The side doors of a site vehicle each turn on two upright pins, and this part holds one pin to the fixed steel frame. The pin is a shoulder screw with an 8 mm shoulder, 16 mm long, and an M6 thread 11 mm long; its axis stands 9 mm off the frame's flat face, and a door surface square to that face passes 9 mm from the axis. The door's own eye, 12 mm thick and 8 mm in radius, turns on the shoulder and starts 0.1 to 1.5 mm from this part. In the worst case the door pulls the pin straight away from the frame with 600 N. The parts live outdoors, and 200 are needed a year.

The lug has to hold a small thread square and survive a pull with some overhang. I cut it from 12 mm S235 plate by laser, drill and tap it M6 right through and weld it to the frame. The 11 mm thread then engages fully and doesn't stick out.

The foot is 16 mm wide and lies 9 mm from the hole, which sets the pin's distance without a spacer. The head is round with a radius of 8 mm, so it clears the passing door surface by 1 mm.

The 600 N acts at the middle of the door's eye, up to 1.5 + 6 + 6 = 13.5 mm from the middle of the lug. On the 16 × 12 foot, bending gives 8,100/384 = 21 MPa and the direct pull adds 3 MPa. Mild steel is ample, and it welds and paints with the frame.

The weld can't run all round. The eye's rim turns 1 mm off the frame and as little as 0.1 mm from the lug, and the door surface passes the lug by 1 mm, so a bead on either of those edges would jam the door. I weld only the other two edges of the foot, the 16 mm one away from the eye and the 12 mm one away from the door surface, with 4 mm fillets of 2.8 mm throat. The 12 mm seam alone would take the bending at 8,100/(2.8 × 12²/6) = 121 MPa and the pull at 600/(2.8 × 12) = 18 MPa, together 139 MPa against about 200 MPa for a fillet weld on S235. The 16 mm seam keeps the lug from tipping sideways.

CAD program (build123d, mm):

```python
"""Post lug."""

import math
from build123d import *

LUG_OFF = 9
HINGE_LUG_T = 12
CUT = Mode.SUBTRACT


def polar(radius, angle):
    return radius * math.cos(math.radians(angle)), radius * math.sin(math.radians(angle))


def holes(d, spots):
    with Locations(*spots):
        Circle(d / 2, mode=CUT)


def wrapped(discs):
    """The outline of a band drawn tight round discs (x, y, radius), given anticlockwise."""
    spans = []
    for (x0, y0, r0), (x1, y1, r1) in zip(discs, [*discs[1:], discs[0]]):
        spans.append(math.degrees(math.atan2(y1 - y0, x1 - x0) - math.acos((r0 - r1) / math.hypot(x1 - x0, y1 - y0))))
    touch = lambda k, angle: Vector(*discs[k][:2]) + Vector(*polar(discs[k][2], angle))
    with BuildSketch() as sketch:
        with BuildLine():
            for k, (before, after) in enumerate(zip([spans[-1], *spans], spans)):
                if discs[k][2]:
                    ThreePointArc(touch(k, before), touch(k, before + (after - before) % 360 / 2), touch(k, after))
                Line(touch(k, after), touch((k + 1) % len(discs), after))
        make_face()
    return sketch.sketch


def profiled(shape, thickness, *drilled):
    with BuildPart() as part:
        with BuildSketch():
            add(shape)
            for d, spots in drilled:
                holes(d, spots)
        extrude(amount=thickness)
    return part.part


hole = 6

result = profiled(wrapped([(1 - LUG_OFF, -LUG_OFF, 0), (LUG_OFF - 1, -LUG_OFF, 0), (0, 0, LUG_OFF - 1)]), HINGE_LUG_T, (hole, [(0, 0)]))
```
